This is a servo's output shaft and last gear in one, for 1.18 N m at stall and 59 N sideways on the steering arm. Heights are from its lower end. Ball bearings of 6 mm bore sit at 0 to 2.5 and 12.7 to 15.2. A 12-tooth pinion, module 0.5, 20 degrees, shift +0.3, drives it from 11 mm away at 6.15 to 10.2; above that a wheel of 7.44 mm radius turns on the pinion's axis up to 12.3. The arm needs a 23-tooth spline, 5.9 across, from 17.3 to 21.3, and an M3 screw 5 deep. A 5 x 0.8 O-ring seals in a 6.4 bore round 16.3. Plastic lugs, from 5.1 mm radius outward and above 10.2, must stop it 90 degrees each way; their faces lie 1.2 mm from the axis toward the pinion. The lower end takes a flatted insert, 4.4 x 3.2 and 2.2 deep. Splashed; 20,000 yearly.

Spline, stop and flatted pocket would each need their own cutting, so at 20,000 a year I mould the gear in stainless 420. Teeth, thread and seal groove are cut afterwards; it is then hardened and both journals ground in line.

The wheel has 32 teeth, 3.7 mm wide and 16.7 mm over the tips. A 6.7 mm hub gives both bearings a shoulder and passes the neighbouring wheel by about 0.2 mm.

The stop is a dog 2.4 mm wide reaching to 7.1 mm radius, pointing away from the pinion at neutral. Its flat side meets a lug over 1.9 x 2.3 mm, 45 MPa at stall.

The groove's floor is 5.0 mm across, which squeezes the O-ring 12%. With the thread inside, this is the shaft's thinnest ring near the arm, yet the shear there is only 1,180 x 2.5 / 53.4 = 55 MPa.

A recess under the wheel and a blind core hole up the shaft keep the walls even for sintering.

The model, in build123d:

```python
"""Output gear. Z = 0 is the wheel's underside, 6.1 mm above the shaft's lower end.

Constants ending in _Z are heights in the servo, where the shaft's lower end lies at 20.7.
"""

import math
from build123d import *

DRAFT = 0.6
LIP_LEAD = 0.3
STAGES = [
    (0.3, 9, 48, 0.35, (0.0, 0.06)),
    (0.3, 12, 52, 0.3, (0.02, 0.02)),
    (0.4, 12, 36, 0.4, (0.015, 0.015)),
    (0.5, 12, 32, 0.3, (0.01, 0.01)),
]
PRESSURE_ANGLE = 20
WHEELS = [(m, teeth, -shift, thin) for m, _, teeth, shift, (_, thin) in STAGES]
DECK_BOSS_Z = 23.2
BEARING_BORE = 6.0
BEARING_W = 2.5
SHAFT_SEAL_BORE = 5.0
OUTPUT_Z, OUTPUT_T, HUB_D, HUB_CHAMFER = 26.8, 3.7, 6.7, 0.3
LOWER_BEARING_Z, UPPER_BEARING_Z = DECK_BOSS_Z - BEARING_W, 33.4
SHAFT_END_Z, SPLINE_D, SPLINE_L, SPLINE_CHAMFER = 42.0, 5.9, 4.0, (0.35, 0.7)
SPLINE_TEETH, SPLINE_ROOT_D, SPLINE_GAP = 23, 5.3, (0.14, 0.56)  # 23-tooth servo spline; a gap's width at root and tip
HORN_THREAD_D, HORN_THREAD_L, HORN_DRILL_D, HORN_DRILL_L = 3.0, 5.0, 2.5, 6.5  # M3 for the arm's screw
JOURNAL_D, LOWER_JOURNAL_D = BEARING_BORE + 0.005, BEARING_BORE  # ground k5 above, and js5 below, where it is pushed in by hand
SEAL_GROOVE_Z, SEAL_GROOVE_W = 36.45, 1.1
DOG_W, DOG_R, DOG_Z = 2.4, 7.1, 33.2  # the end stop
RECESS_D, RECESS_H, CORE_HOLE_D, CORE_HOLE_Z = 12.2, 2.2, 3.1, 32.0  # cored to even walls
DRIVE_D, DRIVE_FLATS, DRIVE_H = 4.4, 3.2, 2.2
UP = (Align.CENTER, Align.CENTER, Align.MIN)


def level(z):
    return Plane.XY.offset(z)


def polar(r, angle):
    return r * math.cos(angle), r * math.sin(angle)


def tip_d(gear):
    m, teeth, shift, _ = gear
    return m * (teeth + 2 + 2 * shift)


def flank(gear, inside_d=None, outside_d=None, tight=0.0):
    """One involute flank from the root fillet to the tip: radius, and angle from the tooth's middle."""
    m, teeth, shift, thin = gear
    alpha = math.radians(PRESSURE_ANGLE)
    base = m * teeth / 2 * math.cos(alpha)
    low, high = (inside_d or tip_d(gear) - 4.1 * m) / 2, (outside_d or tip_d(gear)) / 2
    involute = lambda a: math.tan(a) - a
    half = (m * (math.pi / 2 + 2 * shift * math.tan(alpha)) - thin - tight) / (m * teeth) + involute(alpha)
    return [(r, half - involute(math.acos(min(base / r, 1)))) for r in (low + (high - low) * k / 4 for k in range(5))]


def toothed(gear, side=None, root=None):
    """A gear's face, with a tooth on +X and rounded roots."""
    side, pitch, root, edges = side or flank(gear), 2 * math.pi / gear[1], root or tip_d(gear) / 2 - 2.25 * gear[0], []
    (low, foot), (high, land) = side[0], side[-1]
    for k in range(gear[1]):
        a = k * pitch
        edges += [
            Edge.make_spline([Vector(*polar(r, a - t)) for r, t in side]),
            Edge.make_three_point_arc(polar(high, a - land), polar(high, a), polar(high, a + land)),
            Edge.make_spline([Vector(*polar(r, a + t)) for r, t in side[::-1]]),
            Edge.make_three_point_arc(polar(low, a + foot), polar(root, a + pitch / 2), polar(low, a + pitch - foot)),
        ]
    return Face(Wire(edges))


def spline(foot_z, top_z):
    """The serrated end of the output shaft, with its draft."""
    with BuildPart() as part:
        for z in (foot_z, top_z):
            less = (z - foot_z) * math.tan(math.radians(DRAFT))
            root, tip = SPLINE_ROOT_D / 2 - less, SPLINE_D / 2 - less
            gap = [(tip, -SPLINE_GAP[1] / SPLINE_D), (root, -SPLINE_GAP[0] / SPLINE_ROOT_D), (root, SPLINE_GAP[0] / SPLINE_ROOT_D), (tip, SPLINE_GAP[1] / SPLINE_D)]
            with BuildSketch(level(z)):
                Polygon(*[polar(r, 2 * math.pi * k / SPLINE_TEETH + t) for k in range(SPLINE_TEETH) for r, t in gap], align=None)
        loft(ruled=True)
    return part.part


def turned(profile):
    """A solid of revolution about Z from (radius, z) corners."""
    with BuildPart() as part:
        with BuildSketch(Plane.XZ):
            Polygon(*profile, align=None)
        revolve(axis=Axis.Z)
    return part.part


def output_profile(stock=0.0):
    """The output gear's shaft, from its lower end to the foot of the spline: radius, and height above the wheel's underside. stock: left on the journals, with draft."""
    low, high, hub, foot = LOWER_JOURNAL_D / 2 + stock, JOURNAL_D / 2 + stock, HUB_D / 2, SHAFT_END_Z - SPLINE_L
    corners = [(0, LOWER_BEARING_Z), (LOWER_JOURNAL_D / 2 - LIP_LEAD, LOWER_BEARING_Z), (low, LOWER_BEARING_Z + LIP_LEAD + stock), (low + stock / 2, DECK_BOSS_Z), (hub, DECK_BOSS_Z),
               (hub + 0.05, OUTPUT_Z + RECESS_H), (hub + HUB_CHAMFER, OUTPUT_Z + OUTPUT_T), (hub + 0.03, OUTPUT_Z + OUTPUT_T + HUB_CHAMFER), (hub, UPPER_BEARING_Z),
               (high + stock / 2, UPPER_BEARING_Z), (high, foot - 0.2), (SPLINE_D / 2 + 0.01, foot), (0, foot)]
    return [(r, z - OUTPUT_Z) for r, z in corners]


def spline_end():
    """The spline with its end tapered."""
    end, r, (across, along) = SHAFT_END_Z - OUTPUT_Z, SPLINE_D / 2, SPLINE_CHAMFER
    with BuildPart() as part:
        add(spline(end - SPLINE_L, end))
        add(turned([(r - across, end), (r + across, end - 2 * along), (r + across, end)]), mode=Mode.SUBTRACT)
    return part.part


def flatted(d, flats, z=0.0):
    """A circle with two flats, so far apart across Y."""
    with BuildSketch(level(z)) as outline:
        Circle(d / 2)
        Rectangle(d, flats, mode=Mode.INTERSECT)
    return outline.sketch


def output_moulding(wheel, stock=0.0):
    """The output gear round the given wheel, with all that its mould forms."""
    foot, hub = LOWER_BEARING_Z - OUTPUT_Z, HUB_D / 2
    with BuildPart() as gear:
        add(wheel)
        add(turned([(hub, 0), (RECESS_D / 2, 0), (RECESS_D / 2 - 0.05, RECESS_H - HUB_CHAMFER), (RECESS_D / 2 - HUB_CHAMFER, RECESS_H),
                    (hub + HUB_CHAMFER, RECESS_H), (hub, RECESS_H - HUB_CHAMFER)]), mode=Mode.SUBTRACT)
        add(turned(output_profile(stock)))
        add(spline_end())
        with BuildSketch(level(OUTPUT_T)):  # stop dog
            Circle(DOG_R)
            Rectangle(DOG_R, DOG_W, align=(Align.MAX, Align.CENTER), mode=Mode.INTERSECT)
        extrude(amount=DOG_Z - OUTPUT_Z - OUTPUT_T, taper=DRAFT)
        extrude(flatted(DRIVE_D, DRIVE_FLATS, foot), amount=DRIVE_H, mode=Mode.SUBTRACT)  # pocket for the flatted insert
        with Locations((0, 0, foot + DRIVE_H)):
            Cone(CORE_HOLE_D / 2, CORE_HOLE_D / 2 - 0.15, CORE_HOLE_Z - LOWER_BEARING_Z - DRIVE_H, align=UP, mode=Mode.SUBTRACT)
    return gear.part


with BuildPart() as wheel:
    extrude(toothed(WHEELS[3]), amount=OUTPUT_T)
with BuildPart() as gear:
    add(output_moulding(wheel.part))
    with Locations((0, 0, SHAFT_END_Z - OUTPUT_Z)):
        CounterSinkHole(HORN_THREAD_D / 2, HORN_THREAD_D / 2 + 0.2, HORN_THREAD_L, 90)
        Hole(HORN_DRILL_D / 2, HORN_DRILL_L)
    with BuildSketch(level(SEAL_GROOVE_Z - OUTPUT_Z)):  # groove for the shaft seal
        Circle(HUB_D / 2)
        Circle(SHAFT_SEAL_BORE / 2, mode=Mode.SUBTRACT)
    extrude(amount=SEAL_GROOVE_W, mode=Mode.SUBTRACT)

result = gear.part
```
